- Brakes the steel spindle of a dividing head while it is being cut against. A screw pulls this shoe and an opposite one together, one from each side.
- Datums: the spindle axis and the upright plane through it. The screw crosses that plane squarely, 27.5 mm above the axis.
- Spindle: a smooth land of 44 mm diameter, which must not be scored.
- Body: 20 mm bore along the screw. It widens to 25 mm at 25 mm from the plane.
- Screw: M10, passing through freely. A bearing washer, 24 mm outside and 11 mm inside, pushes the shoe inward with 9 kN.
- The opposite shoe stays 6 mm beyond the plane.
- Torque: 60 Nm over two shoes, 60/2/0.022 = 1,360 N of friction each.
- Released, it needs 0.2 mm of freedom.
- Greasy surroundings. 400 a year.

At a friction of 0.1, 1,360 N needs 13.6 kN on the land, and the screw pulls only 9 kN. The shoe gains the rest as a wedge. It is a 19.9 mm cylinder with a saddle of 22 mm radius cut across its lower side. The saddle meets the land at 53° to 74° from the screw's direction, so the pull becomes at least 9/cos 53° = 15 kN, before friction in the bore. The holding torque is still to be tested.

The shoe is 20 mm long, from 6 to 26 mm off the centre plane. Its outer end stands 1 mm proud of the step in the bore. Otherwise the 24 mm washer would land on the step and the shoe would stay loose. The washer bears on the end at about 50 MPa.

The hole is 10.5 mm, so the screw slides through. The saddle also stops the shoe from turning.

Brass wears before the steel land does, and C360 turns easily from bar.

The part in FreeCAD (millimetres):

```python
"""Lock shoe, drawn released.

The origin is where the screw's axis crosses the upright plane; z runs outward along the screw and y up.
The spindle axis lies at y = -27.5.
"""

import FreeCAD as App
import Part
from FreeCAD import Vector

LOCK_LAND = 44
LOCK_AT = (46, 27.5)
SHOE_D = 20
SHOE_FROM = 6
SHOE_TO = 26
SHOE_GAP = 0.2
ALONG_X = Vector(1, 0, 0)

hole = 10.5
gap = SHOE_GAP
height = SHOE_TO - SHOE_FROM
base = Vector(0, 0, SHOE_FROM)

# Turned shoe, with both ends chamfered
shoe = Part.makeCylinder((SHOE_D - 0.1) / 2, height, base)
rims = [e for e in shoe.Edges if isinstance(e.Curve, Part.Circle)]
shoe = shoe.makeChamfer(0.5, rims)
shoe = shoe.cut(Part.makeCylinder(hole / 2, height, base))

# Hollow for the lock's land, across the shoe
land = Part.makeCylinder(LOCK_LAND / 2, 2 * SHOE_D, Vector(-SHOE_D, -LOCK_AT[1], gap), ALONG_X)
shoe = shoe.cut(land)

result = shoe
Part.show(result)
```
